Heavy workpieces enter an oil-filled work tank through a front door. The door's hollow rubber seal presses on this frame. Datum: the frame's left edge and the top of the tank floor.

- The frame fills the tank's front between a partition at x = 0 and the outer face of the right wall at x = 883. Floor below, rim over the door's sides at 384 mm.
- Clear opening at least 800 mm wide and open at the top. The table's surface lies at 67.5 mm, and work must slide in over the sill.
- The seal's centre line runs down at x = 16 and x = 866 and along at height 44, with corner bends of 40 mm radius. Squeezed by 2.5 mm, it touches over a width of 13 mm and presses with 0.2 N/mm.
- The sealing face must stay flat after assembly.
- A drip gutter joins the front, up to 13 mm high.
- Oil up to 334 mm deep.
- 200 a year.

The seal has only 2.5 mm of squeeze to make up for an uneven face, so flatness decides the thickness. The frame is laser-cut from 6 mm S235. It is eight times as stiff as 3 mm plate, (6/3)³, and distorts less when welded to floor, wall and partition.

It is a U, 883 x 384 mm outside, open at the top so that work can also be lowered in. Sides 30 mm wide leave an opening of 823 mm and carry the whole width of the seal's contact, with at least 6 mm to spare toward the opening. The sill is 59 mm high: 8.5 mm below the table's surface, yet 8 mm above the seal's contact.

The opening's lower corners have a 10 mm radius. Sharp corners would lie 36 mm from the centre of the seal's bend, and its contact begins at about 33 mm, so the seal would hang partly over the opening. With the radius, the metal's edge stays just inside the contact.

The model, in OpenSCAD:

```openscad
// Door frame. Its left edge lies at x = -450 and the top of the tank floor at z = 3;
// the seal presses on the face at y = 0.

$fn = 96;

TANK_T = 3;
TANK_RIGHT = 433;
TANK_TOP = 390;
WALL_TOP = TANK_TOP - TANK_T;
PARTITION_X = -450;
RIM_W = 30;
JAMB_T = 6;
SILL_Z = 62;
CORNER_R = 10;

module rectangle(us, vs) {
    translate([us[0], vs[0]])
        square([us[1] - us[0], vs[1] - vs[0]]);
}

// A rectangle with round corners.
module pad(us, vs, radius) {
    offset(r = radius)
        offset(delta = -radius)
            rectangle(us, vs);
}

// The profile is drawn in (x, z) and is open at the top.
translate([0, JAMB_T, 0])
    rotate([90, 0, 0])
        linear_extrude(height = JAMB_T)
            difference() {
                rectangle([PARTITION_X, TANK_RIGHT], [TANK_T, WALL_TOP]);
                pad([PARTITION_X + RIM_W, TANK_RIGHT - RIM_W], [SILL_Z, TANK_TOP + 20], CORNER_R);
            }
```
